Design the door over three AA cells in a toy robot's helmet. Its outside continues the helmet's given surface, including a forehead panel sunk in two 0.4 mm steps.

Datum: middle of the robot at floor level, y to the rear, z up.

- Opening: x ±24.9, front edge at y -29.1 in the middle, rear sill at z 126.
- Front catch in the helmet: a 1.4 mm rib, rear face at y -29.3. Its underside is at z 139.5 there and falls forward 1 in 2.
- Rear boss: top at (0, 35, 126), with a pilot for a 2.3 mm screw.
- Cells: along y, at x -14.9, 0 and 14.9, axis z 123.5, 14.3 mm across.
- Front wall of the battery box, just ahead of y -26.9: notched for hooks to x ±10.3 and down to z 136.5.

A child must not get it open; an adult does so with a screwdriver. The screw, engaged 4.6 mm, must stay with the door and carries a 4 mm clip 0.2 mm above the boss. Yearly need: 200,000.

One screw at the rear is enough if the front cannot lift. Two rigid hooks, 5.5 mm wide, reach 2 mm forward under the catch. Their tops follow its slope with about 0.3 mm of room, so the freed door slides back and up. Nothing has to flex, and no snap can tire.

The screw's head sits in a well on a 1.1 mm floor. Under that floor a pocket, open to the front for fitting the clip, lets the clip rise 4.7 mm. The thread needs 4.6 mm to leave the boss while the door stands clear of the sill. Tightening closes the 0.15 mm gap there, so it then needs up to 4.75 mm, and the clip meets the floor 0.05 mm too soon. The last turn lifts the door's rear by that much, which nothing hinders, and the screw comes free and is held; first mouldings must confirm that.

Two cross ribs end 0.3 mm above the cells and keep them down. A 7 mm wide block at the front edge gives the thumb a grip.

The door is injection-moulded ABS with a 2.2 mm wall, 1.4 mm at the forehead panel's deeper step, and 0.15 mm of gap all round. Parts of the cavity reach past the front edge and form the hooks, so they need no slide.

CAD program (CadQuery, mm):

```python
"""Battery door."""

import math
import cadquery as cq

DRAFT = 0.6  # degrees, on ribs, bosses and bores
CLEAR_D = 2.5
WELL_D = 4.8
TUBE_D = 7.0
WALL = 2.2
HELMET = [  # y, bottom, top, half width, fullness (2 is an ellipse)
    (-41.5, 82.3, 136, 35.3, 2.55), (-35, 80.8, 141.5, 37.5, 2.45), (-27, 79, 145.7, 39.7, 2.4),
    (-17, 76, 149, 41.7, 2.35), (-6, 73.3, 150.8, 42.7, 2.4), (5, 72.8, 151, 42.7, 2.4),
    (15, 74.2, 149.4, 41.3, 2.45), (24, 77.5, 145.8, 37.9, 2.45), (32, 83, 139.8, 32, 2.4),
    (38, 90.5, 132.2, 24.3, 2.3), (42, 99.5, 123, 14, 2.2), (43.7, 107.5, 115, 4.4, 2.1)]
BROW_Y, BROW_DRAFT, ARCH_X, ARCH_Y, ARCH_STEP = -38.5, 25, 22, -15.8, 0.4  # the panel's bevel as two steps
DOOR_X, DOOR_FRONT, DOOR_CORNER_Y = 24.9, -29.1, -26.5
THUMB_W = 7
DOOR_HOOKS, HOOK_REACH, HOOK_SLOPE = [(-9.5, -4), (4, 9.5)], 2, 0.5  # the door slides off along this slope
DOOR_SILL_Z, DOOR_SCREW_Y, CATCH_Z = 126, 35, 139.5
DOOR_SHANK = 6.4
DOOR_FLOOR = 1.1
DOOR_CLIP = (1.5, 4, 0.4)
DOOR_SEAT_Z = DOOR_SILL_Z + DOOR_SHANK
CELL_D = 14.3
CELL_Z = 123.5


def slope(angle):
    return math.tan(math.radians(angle))


def around(middle, size):
    return middle - size / 2, middle + size / 2


def outline(corners, plane, level, grow=0.0):
    """A closed sketch through corners (u, v); a third number rounds a corner. grow moves every side outward."""
    if sum(a[0] * b[1] - b[0] * a[1] for a, b in zip(corners, [*corners[1:], corners[0]])) < 0:
        corners = corners[::-1]
    spots = [cq.Vector(*corner[:2]) for corner in corners]
    sketch = cq.Workplane(plane).workplane(offset=level)
    for k, corner in enumerate(corners):
        back, on = (spots[k - 1] - spots[k]).normalized(), (spots[(k + 1) % len(spots)] - spots[k]).normalized()
        half, convex = back.getAngle(on) / 2, math.copysign(1, on.cross(back).z)
        inward = (back + on).normalized()
        spot = spots[k] - inward * (convex * grow / math.sin(half))
        radius = max(corner[2] + convex * grow, 0.2) if len(corner) == 3 else 0
        reach = radius / math.tan(half)
        start = spot + back * reach
        sketch = sketch.lineTo(start.x, start.y) if k else sketch.moveTo(start.x, start.y)
        if radius:
            sketch = sketch.threePointArc(spot + inward * (radius / math.sin(half) - radius), spot + on * reach)
    return sketch.close()


def frame(us, vs, radius=None):
    """The corners of a rectangle."""
    corners = [(us[0], vs[0]), (us[1], vs[0]), (us[1], vs[1]), (us[0], vs[1])]
    return [(*corner, radius) for corner in corners] if radius else corners


def symmetric(half):
    """The corners of one side, followed by their mirror images."""
    return [*half, *[(-corner[0], *corner[1:]) for corner in reversed(half)]]


def oval(a, b, fullness, origin):
    """A superellipse with half axes a and b."""
    points = []
    for k in range(24):
        angle = math.radians(180 + 15 * k)
        c, s = math.cos(angle), math.sin(angle)
        reach = (abs(c) ** fullness + abs(s) ** fullness) ** (-1 / fullness)
        points.append((a * c * reach, b * s * reach))
    sketch = cq.Workplane("XZ", origin=origin)
    return sketch.spline(points, periodic=True, parameters=list(range(25)), makeWire=True).val()


def inset_rows(rows, inset):
    """Rows (y, bottom, top, half width, fullness) of the surface that lies inset under the given one."""
    moved = []
    for k, (y, bottom, top, half, fullness) in enumerate(rows):
        before, after = rows[max(k - 1, 0)], rows[min(k + 1, len(rows) - 1)]
        flare = [way * (after[i] - before[i]) / (after[0] - before[0]) for i, way in ((1, -1), (2, 1), (3, 1))]
        shift = inset * math.sin(math.atan((flare[1] + flare[2]) / 2))
        down, up, out = (f * shift - inset * math.hypot(1, f) for f in flare)
        moved.append((y + shift, bottom - down, top + up, half + out, fullness))
    return moved


def peg(d, start, end, draft):
    """A round from start to end. It is d across at its end and grows by draft toward its start."""
    way = cq.Vector(end) - cq.Vector(start)
    return cq.Solid.makeCone(d / 2 + way.Length * slope(draft), d / 2, way.Length, cq.Vector(start), way)


def pad(corners, plane, root, tip, draft=0.0, grow=0.0):
    """A sketch extruded along the plane's normal from root to tip. It is true at the tip and grows by draft toward the root."""
    if draft:
        wider = grow + abs(tip - root) * slope(draft)
        ends = [outline(corners, plane, root, wider).val(), outline(corners, plane, tip, grow).val()]
        return cq.Workplane(obj=cq.Solid.makeLoft(ends, True))
    return outline(corners, plane, root, grow).extrude(tip - root)


def helmet(inset=0.0):
    sections = [oval(half, (top - bottom) / 2, fullness, (0, y, (bottom + top) / 2))
                for y, bottom, top, half, fullness in inset_rows(HELMET, inset)]
    return cq.Workplane(obj=cq.Solid.makeLoft(sections))


def forehead_panel(step):
    """One of the two steps of the arched panel that is sunk into forehead and door."""
    band, brow = 2.2 * (step - 1), BROW_Y + 0.9 * (step - 1)
    half = [(ARCH_X + 0.3 - band, brow - 4), (ARCH_X - 1.7 - band, ARCH_Y - band * 1.3, 17 - band)]
    panel = pad(symmetric(half), "XY", 128, 155)
    # the brow and its tongue lean away from the panel, so that their edges are blunt
    for width, back in ((60, brow - 2.5), (12.2, brow + 2)):
        panel = panel.cut(pad(frame(around(0, width), (-60, back), 1), "XY", 127, 143, BROW_DRAFT))
    return panel.cut(helmet(ARCH_STEP * step))


def door_opening(gap=0.0):
    """The room inside the door opening's outline, less gap all round."""
    sill = [(0.4 - DOOR_X, 160), (-DOOR_X, DOOR_SILL_Z + 0.9, 3), (0, DOOR_SILL_Z), (DOOR_X, DOOR_SILL_Z + 0.9, 3), (DOOR_X - 0.4, 160)]
    plan = symmetric([(11.5, DOOR_FRONT, 40), (DOOR_X + 1, DOOR_CORNER_Y), (DOOR_X + 1, 55)])
    return pad(sill, "XZ", 40, -50, grow=-gap).intersect(pad(plan, "XY", 120, 165, grow=-gap))


edge = DOOR_FRONT + 0.13
room = helmet(WALL).cut(peg(TUBE_D - 0.2, (0, DOOR_SCREW_Y, 145), (0, DOOR_SCREW_Y, DOOR_SILL_Z), DRAFT))
for y in (-12, 14):  # ribs that keep the cells down
    room = room.cut(pad(frame((-19, 19), around(y, 1)), "XY", 152, CELL_Z + CELL_D / 2 + 0.3, DRAFT))

door = (
    helmet()
    .intersect(door_opening(0.15))
    .cut(forehead_panel(1))
    .cut(forehead_panel(2))
    .cut(room)
    .cut(peg(WELL_D, (0, DOOR_SCREW_Y, 145), (0, DOOR_SCREW_Y, DOOR_SEAT_Z), DRAFT))
    .cut(cq.Workplane("XY", origin=(0, DOOR_SCREW_Y, DOOR_SILL_Z - 1)).circle(CLEAR_D / 2).extrude(20))
)

# the clip goes in from the front, and rises with the screw in this pocket until the thread is clear of the boss
half = DOOR_CLIP[1] / 2 + 0.2
pocket = [(-half, DOOR_SCREW_Y - 4), (half, DOOR_SCREW_Y - 4), (half, DOOR_SCREW_Y + half, half - 0.2), (-half, DOOR_SCREW_Y + half, half - 0.2)]
door = door.cut(pad(pocket, "XY", DOOR_SILL_Z - 1, DOOR_SEAT_Z - DOOR_FLOOR, DRAFT))

# thumb block, and beside it two rigid hooks that slide under the helmet's catch
thumb = [(-36.4, 141), (-32.5, 143.1), (edge, 144.6), (edge, 143.4), (-25.5, 144.8), (-28, 146.7, 1.5), (-33.2, 146.1, 1.5), (-36.4, 143.4, 1)]
hook = [(edge, 142.8), (edge, CATCH_Z - 0.15), (edge - HOOK_REACH, CATCH_Z - 0.15 - HOOK_REACH * HOOK_SLOPE), (edge - HOOK_REACH, CATCH_Z - 2.6, 0.6),
        (edge + 2.2, CATCH_Z - 2.6, 0.6), (edge + 2.3, 143.9)]
for side, xs, root, tip in ((thumb, around(0, THUMB_W), 140, 148), *[(hook, xs, 144, CATCH_Z - 3) for xs in DOOR_HOOKS]):
    block = pad(frame(xs, (-40, -20)), "XY", root, tip, DRAFT)
    door = door.union(block.intersect(pad(side, "YZ", -10, 10)))

result = door
```
